A welding robot's cables rise through its hollow waist gearbox. This part keeps them away from the spinning gear sleeve and the grease. Heights are from the underside of the base's deck, on the waist axis.

- Deck: 60 mm bore from 0 to 17 mm; four M5 threads, 10 mm deep, on a 76 mm circle underneath.
- Gear sleeve: 64 mm bore, from 30 to 102 mm, up to 950 rpm.
- Rotary lip seal for a 60 mm shaft, from 118 to 126 mm. It turns ±165° at up to 175°/s and is already in place when this part goes in.
- Cable bundle: 50 mm across, twisting with the waist.
- Under the deck, a 14 mm wide drain fitting stands 52 mm from the axis.
- Grease may not leak down through the deck bore.
- Fitted from below; 300 a year.

The bundle and the gear sleeve leave a ring between 50 and 64 mm. A 60 mm outside and a 52 mm bore give 1 mm of air round the bundle, 2 mm inside the gear sleeve and a 4 mm wall.

It is turned from thick C45 tube. The seal's lip rubs at only 3.05 rad/s × 30 mm ≈ 0.09 m/s, so the surface isn't hardened. The top stands 10 mm above the seal and tapers over its last 5.5 mm to 56 mm. A lip for a 60 mm shaft needs a lead-in that starts at 56 mm, or the tube's end can cut it on the way in. A 3 mm taper at the same slope would end at 57.8 mm, which is 1.8 mm too wide. The full diameter still reaches 4.5 mm above the seal. Both ends of the bore are chamfered for the cables.

An 88 mm flange, 5 mm thick, takes the four screws and clears the drain fitting by about 1 mm. An O-ring groove 3.4 mm wide and 2 mm deep, centred 8 mm up, lies inside the deck bore. It squeezes a 2.5 mm cord by 20% and leaves 2 mm of wall. The tube is blackened.

The part in OpenSCAD (millimetres):

```openscad
// Waist tube.

$fn = 96;

PLAY = 0.04;  // off a spigot's diameter
ORING_W = 3.4;  // O-rings round a spigot, squeezed 20%
ORING_DEPTH = 2;
TUBE_RING_Z = 8;
DECK_UNDER = 202;
TUBE_D = 60;
TUBE_BORE = 52;
TUBE_TOP = 338;
TUBE_FLANGE = 88;
TUBE_FLANGE_T = 5;
TUBE_PCD = 76;
CLEAR_5 = 5.5;
eps = 0.01;

// A ring about z between two diameters and two heights.
module band(bore, outside, z0, z1) {
    rotate_extrude()
        translate([bore / 2, z0])
            square([(outside - bore) / 2, z1 - z0]);
}

TUBE_PROFILE = [
    [TUBE_BORE / 2 + 1, -TUBE_FLANGE_T],
    [TUBE_FLANGE / 2, -TUBE_FLANGE_T],
    [TUBE_FLANGE / 2, 0],
    [(TUBE_D - PLAY) / 2, 0],
    [(TUBE_D - PLAY) / 2, TUBE_TOP - DECK_UNDER - 5.5],  // from here up, the lead-in for the seal's lip
    [TUBE_D / 2 - 2, TUBE_TOP - DECK_UNDER],
    [TUBE_BORE / 2 + 1, TUBE_TOP - DECK_UNDER],
    [TUBE_BORE / 2, TUBE_TOP - DECK_UNDER - 1],
    [TUBE_BORE / 2, 1 - TUBE_FLANGE_T]
];

module flange_holes() {
    for (a = [0 : 90 : 270])
        rotate([0, 0, a])
            translate([TUBE_PCD / 2, 0, -TUBE_FLANGE_T - eps])
                cylinder(d = CLEAR_5, h = TUBE_FLANGE_T + 2 * eps);
}

// guards the harness and carries the seal's lip
module tube() {
    difference() {
        rotate_extrude()
            polygon(TUBE_PROFILE);
        flange_holes();
        band(TUBE_D - 2 * ORING_DEPTH, TUBE_D + 1, TUBE_RING_Z - ORING_W / 2, TUBE_RING_Z + ORING_W / 2);
    }
}

tube();
```
